Base of a wheeled delivery robot, 8 kg laden, outdoors, dry. 20 a year. Datum: ground under the axle; x forward, y left, z up, mm.
- On top, z 45: posts, M5 (65/−145, ±110); drive blocks, M4 (±14, ±83/±125), 4 mm dowels (0, ±83/±125), toe within 0.2°; pillars, M4 (−118/−58, ±83); computer stand, M4 (77/149, ±32), driver access (84/142, ±43).
- M4 threads: bumper (170.3, ±37.5), (141.6, ±106.7), (90, ±151); battery cradle (−136/−40, ±86); ties (50, ±72).
- Bumper outline: radius 200 about x −18, half-width 159, from x 83.
- Drive wheels beside the floor: Ø152 about the axle, inner faces y ±142.
- Battery passes upward: x −164 to −37, y ±76; ±79 at x −104 to −72.
- Castor spacers, tops z 120: M8 (−255 ±25.75, ±30.75); wheel sweeps radius 68, 75 high; 45 N upward.
- Above castor: bar, M4 (−255, ±80); switch Ø12 (−215, −68); stop Ø22 (−210, 82).
- Upright, ahead of the castor (y, z): grommets Ø12.7 (±80, 70); M4 for ties on the front (±68, 104); socket Ø12, facing rearward (118, 98).

The seats lie at two levels, 45 and 120 mm, so I make one sheet with two opposite bends instead of joining a shelf to a floor. It is 3 mm 5052-H32, which takes a 4 mm inside radius cold. The riser's back face is at x −183, about 4 mm clear of the castor's sweep.

The hatch is 132 x 155 mm, widened to 160 beside the cradle's side walls. Next to it, at the cradle's screw holes, about 104 mm of floor is left. The castor's 45 N on a 245 mm lever gives 11 N m / 156 mm³ = 71 MPa there, against about 190 MPa yield.

The outline and clearance holes are laser-cut. Holes for dowels and clinch nuts are drilled to size afterwards, because their fit matters: 4.1 mm holes 42 mm apart on 4 mm dowels let a drive block turn by 0.1 / 42, or 0.14°. The M4 threads are pressed-in clinch nuts, since 3 mm of aluminium is a poor thread for screws that come out in service.

CAD program (CadQuery, mm):

```python
"""Chassis plate."""

import math
import cadquery as cq

CLEAR = {3: 3.4, 4: 4.5, 5: 5.5, 8: 9}  # clearance holes by thread
PLATE_T, PLATE_R = 3, 4  # thick sheet and its inside bend radius
FLOOR_Z, FLOOR_HALF = 45, 135  # top of the floor, half its width
UNDER_Z = FLOOR_Z - PLATE_T
RISER_X = -180  # front face of the riser
SHELF_Z, TAIL_X, TAIL_HALF = 123, -295, 116  # top of the castor shelf, its rear edge and half its width there
TAPER_X = -195  # the shelf narrows from here
CORNER_R = 3
GROMMET_Y, GROMMET_Z = 80, 70  # leads pass the riser
FLOOR_TIE, RISER_TIE_Z = (50, 60), 104  # where the leads are tied down
CLINCH_HOLE = 5.4
PROFILE = 20
FRAME, FRAME_FRONT, REAR_INSET = 240, 75, 10  # square top frame; the rear posts stand in from its end
POST_XS, POST_Y = (FRAME_FRONT - PROFILE / 2, FRAME_FRONT - FRAME + REAR_INSET + PROFILE / 2), (FRAME - PROFILE) / 2
TAIL_BAR_PITCH = 160
TRACK = 306
WHEEL_SEAT = -3
HUB_L = 12
HUB_Y = TRACK / 2 + WHEEL_SEAT - HUB_L
COLLAR_L = 2
BEARING_FLANGE = 1.5
BLOCK_T = 20
BLOCK_HOLES = (28, 42)
BLOCK_HOLES_Z = 33
DOWEL_HOLE = 4.1
OUTER_BEARING_Y = HUB_Y - COLLAR_L
BLOCK_Y = OUTER_BEARING_Y - BEARING_FLANGE - BLOCK_T
INNER_BEARING_Y = BLOCK_Y - BEARING_FLANGE
COUPLING_L = 25
COUPLING_HUB = 8
SHAFT_IN, COUPLING_GAP = COUPLING_HUB - 0.5, 2.5  # each shaft ends short of the spider; the coupling from the inner bearing
COUPLING_Y = INNER_BEARING_Y - COUPLING_GAP - COUPLING_L
SHAFT_L = 22
MOTOR_Y = COUPLING_Y + SHAFT_IN - SHAFT_L  # the gearbox's face
CASTOR_X = -255
SWITCH_AT = (-215, -68)
STOP_AT = (-210, 82)  # its head stands well above the tail bar
SOCKET_AT = (118, 98)  # y and z of the charge socket, which looks backward from the riser, sheltered by the shelf
SWITCH_HOLE, STOP_HOLE, SOCKET_HOLE = 12.2, 22.3, 12.2
NOSE_X, NOSE_R, NOSE_HALF, NOSE_END = 182, 200, 159, 83  # tip, radius in plan, half width, rear ends
NOSE_CENTRE = NOSE_X - NOSE_R
BUMPER_SCREW_R, BUMPER_SCREW_ANGLES, BUMPER_END_SCREW = 192, (11.25, 33.75), (90, 151)
CAGE_X = 113
COMPUTER_HOLES, STAND_FEET = (58, 86), (72, 64)
HOOD_ACCESS = 8  # holes in the floor under the hood's screws
BATTERY_X = -88
CRADLE_PITCH = (96, 172)
HATCH_X, HATCH, HATCH_RELIEF, HATCH_R = -101, (132, 155), (36, 160), 6  # the battery passes the floor with its leads and fuse on
PILLAR_PITCH = (60, 166)
CASTOR_HOLES = (61.5, 51.5)
GROMMET_HOLE = 12.7
TIE_BUNDLE = 6
TIE_HEAD = (6.4, 8.8, 4.6)
TIE_HOLE = 4.4
TIE_REACH = TIE_BUNDLE / 2 + TIE_HEAD[2] + TIE_HOLE


def polar(radius, angle):
    return radius * math.cos(math.radians(angle)), radius * math.sin(math.radians(angle))


def grid(pitch, x=0, y=0):
    """The four corners of a hole pattern about (x, y)."""
    return [(x + i * pitch[0] / 2, y + j * pitch[1] / 2) for i in (-1, 1) for j in (-1, 1)]


def nose_x(radius, y):
    """Where a circle about the nose's centre reaches y."""
    return NOSE_CENTRE + math.sqrt(radius**2 - y**2)


POSTS = [(x, side * POST_Y) for x in POST_XS for side in (-1, 1)]
BUMPER_SCREWS = [(x, side * y) for side in (-1, 1) for x, y in [*((NOSE_CENTRE + u, v) for u, v in (polar(BUMPER_SCREW_R, a) for a in BUMPER_SCREW_ANGLES)), BUMPER_END_SCREW]]
BLOCK_SCREWS = [(side * x, side * y) for side in (-1, 1) for x, y in grid(BLOCK_HOLES, y=MOTOR_Y + BLOCK_HOLES_Z)]
DOWEL_ZS = [BLOCK_HOLES_Z + i * BLOCK_HOLES[1] / 2 for i in (-1, 1)]
DOWELS = [(0, side * (MOTOR_Y + z)) for side in (-1, 1) for z in DOWEL_ZS]
PILLARS, STAND_SCREWS, CASTOR_BOLTS = grid(PILLAR_PITCH, BATTERY_X), grid(STAND_FEET, CAGE_X), grid(CASTOR_HOLES[::-1], CASTOR_X)
TAIL_BAR_SCREWS = [(CASTOR_X, side * TAIL_BAR_PITCH / 2) for side in (-1, 1)]
CRADLE_SCREWS = grid(CRADLE_PITCH, BATTERY_X)
CLINCHES = BUMPER_SCREWS + [(FLOOR_TIE[0], side * (FLOOR_TIE[1] + TIE_REACH)) for side in (-1, 1)]
RISER_CLINCHES = [(side * (GROMMET_Y - TIE_REACH), RISER_TIE_Z) for side in (-1, 1)]
FLOOR_HOLES = {CLEAR[5]: POSTS, CLEAR[4]: BLOCK_SCREWS + PILLARS + STAND_SCREWS, CLINCH_HOLE: CLINCHES + CRADLE_SCREWS, DOWEL_HOLE: DOWELS, HOOD_ACCESS: grid(COMPUTER_HOLES, CAGE_X)}
RISER_HOLES = {GROMMET_HOLE: [(side * GROMMET_Y, GROMMET_Z) for side in (-1, 1)], CLINCH_HOLE: RISER_CLINCHES, SOCKET_HOLE: [SOCKET_AT]}
SHELF_HOLES = [*((at, CLEAR[8]) for at in CASTOR_BOLTS), *((at, CLEAR[4]) for at in TAIL_BAR_SCREWS), (SWITCH_AT, SWITCH_HOLE), (STOP_AT, STOP_HOLE)]


def nose_outline(height):
    """The bumper in plan: an arc between two short straight ends."""
    x = nose_x(NOSE_R, NOSE_HALF)
    return (
        cq.Workplane("XY")
        .moveTo(x, -NOSE_HALF)
        .threePointArc((NOSE_X, 0), (x, NOSE_HALF))
        .lineTo(NOSE_END, NOSE_HALF)
        .lineTo(NOSE_END, -NOSE_HALF)
        .close()
        .extrude(height)
        .edges("|Z").edges(">X").fillet(4 * CORNER_R)
    )


def chassis_outline(height):
    """The chassis plate in plan."""
    side = [(NOSE_END + 1, FLOOR_HALF), (TAPER_X, FLOOR_HALF), (TAIL_X, TAIL_HALF)]
    plan = (
        cq.Workplane("XY")
        .polyline([*side, *[(x, -y) for x, y in reversed(side)]])
        .close()
        .extrude(height)
        .union(nose_outline(height))
        .edges("|Z")
        .filter(lambda e: min(abs(e.Center().x - x) for x in (NOSE_END, TAIL_X)) < 0.01)
        .fillet(CORNER_R)
    )
    for x, size, radius in ((HATCH_X, HATCH, HATCH_R), (BATTERY_X, HATCH_RELIEF, 1.5)):
        plan = plan.cut(cq.Workplane("XY", origin=(x, 0, 0)).rect(*size).extrude(height).edges("|Z").fillet(radius))
    return plan


back, shelf_under = RISER_X - PLATE_T, SHELF_Z - PLATE_T
outline = chassis_outline(SHELF_Z + 1)
plate = (
    cq.Workplane("XZ", origin=(0, NOSE_HALF + 1, 0))
    .polyline([(NOSE_X + 1, UNDER_Z), (NOSE_X + 1, FLOOR_Z), (RISER_X, FLOOR_Z), (RISER_X, SHELF_Z), (TAIL_X - 1, SHELF_Z),
               (TAIL_X - 1, shelf_under), (back, shelf_under), (back, UNDER_Z)])
    .close()
    .extrude(2 * (NOSE_HALF + 1))
)
for corners, radius in ((((RISER_X, FLOOR_Z), (back, shelf_under)), PLATE_R), (((back, UNDER_Z), (RISER_X, SHELF_Z)), PLATE_R + PLATE_T)):
    plate = plate.edges("|Y").filter(lambda e: (round(e.Center().x), round(e.Center().z)) in corners).fillet(radius)
plate = plate.intersect(outline)

plate = plate.copyWorkplane(cq.Workplane("XY", origin=(0, 0, SHELF_Z)))
for d, places in FLOOR_HOLES.items():
    plate = plate.pushPoints(places).hole(d)
for at, d in SHELF_HOLES:
    plate = plate.pushPoints([at]).hole(d)

plate = plate.copyWorkplane(cq.Workplane("YZ", origin=(RISER_X, 0, 0)))
for d, places in RISER_HOLES.items():
    plate = plate.pushPoints(places).hole(d, 2 * PLATE_T)

result = plate
```
